Downward end stop for the lift shaft of a robot. A nut on the shaft's top lands on this part, which stands on a rubber ring and shields the turning screw nut beneath.

Heights count from the rubber ring's top; the axis is the shaft's.

- Rubber ring: 75 mm inside, 89 mm outside; it gives up to 5 mm.
- Bearing ring, fixed: 56 mm across, up to +9.
- Six screw heads round the bearing ring, fixed: 7 mm across, on a 64 mm circle, up to −6.
- Turning nut: 39 mm across, up to +22. It must never be touched.
- Shaft: 20 mm. The landing nut has a 25 mm flange over a 19.8 mm body. In normal work its flange comes down to +34; the stop should begin 3 mm lower.
- Arm cover overhead: +32.9 at 22 mm from the axis, +25.8 at 32 mm.
- Blow: 27 J, in about 5 mm.

Two heights settle the crown. The landing nut must touch at 34 − 3 = 31 mm. The ceiling must stay clear of the turning nut when the rubber gives, so it must lie above 22 + 5 = 27 mm. At just 27 mm it would meet the nut, so it lies at 28 mm. That leaves a crown 3 mm thick, and 42CrMo4, hardened and tempered to a yield of 900 MPa, is chosen, as the blow lands close round the 20.8 mm hole. In bending, 900 × 3² = 8100 N matches the 500 × 4² = 8000 N of a 4 mm crown in 7075-T6. The hood weighs 0.31 kg, where that one would weigh 0.12 kg.

At 5 mm of give the ceiling is still 1 mm above the turning nut. The spigot is only 0.5 mm long, which keeps it 0.5 mm above the screw heads; at 1 mm it would meet them. Should the rubber give more, the hood lands on these fixed heads before it can reach the turning nut.

The cover falls away overhead, so the shoulder slopes at 35° from a 44 mm flat top to the 64.2 mm side. It keeps about 1.5 mm from the cover.

A 56.2 mm bore slides on the fixed bearing ring and keeps the hood upright as it sinks. The brim, 89 mm across and 4 mm thick, spreads the load over the whole rubber ring, and a 0.5 mm spigot centres it there.

It is turned from bar to walls about 6 mm thick, hardened and tempered, and then turned to size; an 89 mm bar hardened whole would reach a yield of only about 650 MPa. It is blackened and greased, since it slides on steel.

The part in build123d (millimetres):

```python
"""Stop hood."""

import math
from types import SimpleNamespace as Sizes
from build123d import *

DRAFT = 1.5
LEAD_IN = 0.5


def ring_of(circle, count, start=0):
    """Points on a bolt circle."""
    return [(circle / 2 * math.cos(a), circle / 2 * math.sin(a)) for a in (math.radians(start + k * 360 / count) for k in range(count))]


TOWER = Sizes(radius=49.5, wall=12, top=322, window=(105, 165), screws=[*ring_of(99, 8)[:3], (-49.5, 0), *ring_of(99, 8)[6:]])
NUT = Sizes(seat=56, flange=72, thick=6, circle=64, race=46)
SCREW_NUT = Sizes(z=317, length=49, barrel=39.5, neck=11, bearing=25, tail=39, circle=31)
CARRIER = Sizes(od=108, thick=8, spigot=91, spigot_length=1.5, relief=81, belt_way=(22, 12))
HOOD = Sizes(wall=4, crown=3, bore=20.8, top=44, give=5, clear=1, slope=35, spigot_length=0.5, buffer=(75, 89, 14))  # 42CrMo4; clear: what is left above the turning nut after the give
HOOD_Z = TOWER.top + CARRIER.thick + HOOD.buffer[2]


def half_section(*points):
    """Sketch to revolve about z, from (diameter, z) corners."""
    with BuildSketch(Plane.XZ) as section:
        with BuildLine():
            Polyline(*[(d / 2, z) for d, z in points], close=True)
        make_face()
    return section.sketch


def drafted(height, angle=DRAFT):
    return height * math.tan(math.radians(angle))


def hood_section():
    """Outside of the stop hood from the top down, and its bore from the bottom up; z = 0 lies on the buffer."""
    h, (spigot, od, _) = HOOD, HOOD.buffer
    guide, ceiling = NUT.seat + 0.2, SCREW_NUT.z + SCREW_NUT.length + h.give + h.clear - HOOD_Z  # it slides on the bearing's outer ring
    top, side, room = ceiling + h.crown, guide + 2 * h.wall, SCREW_NUT.tail + 2
    outside = [(h.top, top), (side, top - drafted((side - h.top) / 2, h.slope)), (side, h.wall + 1), (side + 2, h.wall), (od, h.wall), (od, 0), (spigot - 0.5, 0), (spigot - 0.5, -h.spigot_length)]
    bore = [(guide + 1, -h.spigot_length), (guide, LEAD_IN - h.spigot_length), (guide, ceiling - drafted((guide - room) / 2, h.slope)), (room, ceiling), (h.bore, ceiling), (h.bore, top)]
    return outside, bore


outside, bore = hood_section()
with BuildPart() as hood:
    revolve(half_section(*outside, *bore), Axis.Z)

result = hood.part
```
